The crown is the hub disc of a Francis runner. Seventeen blades are welded to its water side; at radius 100 one of them stands at about 33° from +x toward +y.

z = 0 is the middle of the inflow, +z toward the bearings.

- Water side: from radius 62 at z −5, by a curve of radius 130, to radius 220 at z 55.
- Shaft: taper 1:10, 90 mm at z 95, with two opposite keys 22 × 14 × 90 mm, parallel to the axis and 5 mm proud at their middle, z 45.
- A 100 mm washer under the shaft's nut presses on the face at z −5.
- Sealing ring: 441 mm bore, z 55 to 95. The cover's wall is at z 100.

Torque is 4,290 N m, or 7,700 N m at standstill. Thrust is 35 kN toward −z at 1,000 rpm. Water leaks through the ring's 690 mm² gap and must not build up pressure behind the disc. The runner must come off its taper in service. 30 a year.

At 30 a year a permanent mould doesn't pay, so the crown is cast in sand from a foam pattern and turned. 316 doesn't rust and welds to the blades without preheating.

The outer part is a 20 mm disc. Its rim is 40 mm long, to run along the whole sealing ring, and ends 5 mm short of the cover.

One key would press its keyway with about 300 MPa at full torque, above this steel's yield. Two halve that to 148 MPa. At standstill they would see 266 MPa, so the taper's grip has to carry a share, which is to be tested.

Seventeen 12 mm holes on a 200 mm circle, one between each pair of blades, let the leakage through. Their 1,920 mm² is 2.8 times the gap's area. Four M12 holes in the front face take a puller.

The model, in FreeCAD:

```python
"""Runner crown."""

import math

import FreeCAD as App
import Part
from FreeCAD import Vector

GATE = 55
RUNNER_R = 220
BLADES = 17
HUB_BACK, HUB_FRONT, HUB_R, TAPER_D = 95, -5, 62, (90, 80)
RELIEF_HOLE, RELIEF_CIRCLE, RELIEF_START = 12, 200, 44  # one between each pair of blades: 2.8 times the area of the sealing ring's gap
PULLER_CIRCLE = 104
RUNNER_KEY = (22, 14, 90, 9)
PITCH = {3: 0.5, 4: 0.7, 5: 0.8, 6: 1, 8: 1.25, 10: 1.5, 12: 1.75, 16: 2, 20: 2.5, 24: 3, 30: 3.5}
UP, DOWN = Vector(0, 0, 1), Vector(0, 0, -1)


def circle_of(d, count, z, start=0):
    angles = [math.radians(start + k * 360 / count) for k in range(count)]
    return [Vector(d / 2 * math.cos(a), d / 2 * math.sin(a), z) for a in angles]


def outline(corners):
    """A face in the XZ plane through corners (x, z) or (x, z, radius)."""
    points = [Vector(corner[0], 0, corner[1]) for corner in corners]
    edges = []
    first = last = None
    for i, corner in enumerate(corners):
        point = start = end = points[i]
        arc = None
        if len(corner) == 3:
            r = corner[2]
            back = (points[i - 1] - point).normalize()
            ahead = (points[(i + 1) % len(points)] - point).normalize()
            half = back.getAngle(ahead) / 2
            start = point + back * (r / math.tan(half))
            end = point + ahead * (r / math.tan(half))
            middle = point + (back + ahead).normalize() * (r / math.sin(half) - r)
            arc = Part.Arc(start, middle, end).toShape()
        if last is None:
            first = start
        else:
            edges.append(Part.LineSegment(last, start).toShape())
        if arc:
            edges.append(arc)
        last = end
    edges.append(Part.LineSegment(last, first).toShape())
    return Part.Face(Part.Wire(edges))


def turned(profile):
    return outline(profile).revolve(Vector(0, 0, 0), UP, 360)


def drill(shape, d, depth, at, direction):
    return shape.cut([Part.makeCylinder(d / 2, depth, point, direction) for point in at])


def drill_size(d):
    return round(d + 1e-6, 1) if d <= 13 else round(2 * d + 1e-6) / 2


def tap(shape, d, depth, at, direction):
    """Blind threads, with the core hole two pitches deeper."""
    shape = drill(shape, d, depth, at, direction)
    return drill(shape, drill_size(d - PITCH[d]), depth + 2 * PITCH[d], at, direction)


def keyway_top(key, d):
    return d / 2 - key[3] + key[1] + 0.4


CROWN_LINE = [(HUB_R, HUB_FRONT), (108, GATE, 130), (RUNNER_R, GATE)]
RUNNER_KEY_D, TAPER_START = sum(TAPER_D) / 2, (TAPER_D[1] / 2 + 0.15, HUB_FRONT + 3)

crown = turned([
    TAPER_START,
    (TAPER_START[0], HUB_FRONT),
    *CROWN_LINE,
    (RUNNER_R, HUB_BACK),
    (RUNNER_R - 16, HUB_BACK),
    (RUNNER_R - 20, GATE + 20, 6),
    (80, GATE + 20, 8),
    (74, HUB_BACK),
    (TAPER_D[0] / 2, HUB_BACK),
])

# two opposite keyways, cut by one box across the bore
top = keyway_top(RUNNER_KEY, RUNNER_KEY_D)
crown = crown.cut(Part.makeBox(RUNNER_KEY[0], 2 * top, HUB_BACK - HUB_FRONT, Vector(-RUNNER_KEY[0] / 2, -top, HUB_FRONT)))

crown = tap(crown, 12, 24, circle_of(PULLER_CIRCLE, 4, HUB_FRONT, 45), UP)  # for the puller
crown = drill(crown, RELIEF_HOLE, HUB_BACK, circle_of(RELIEF_CIRCLE, BLADES, HUB_BACK, RELIEF_START), DOWN)

result = crown
Part.show(result)
```
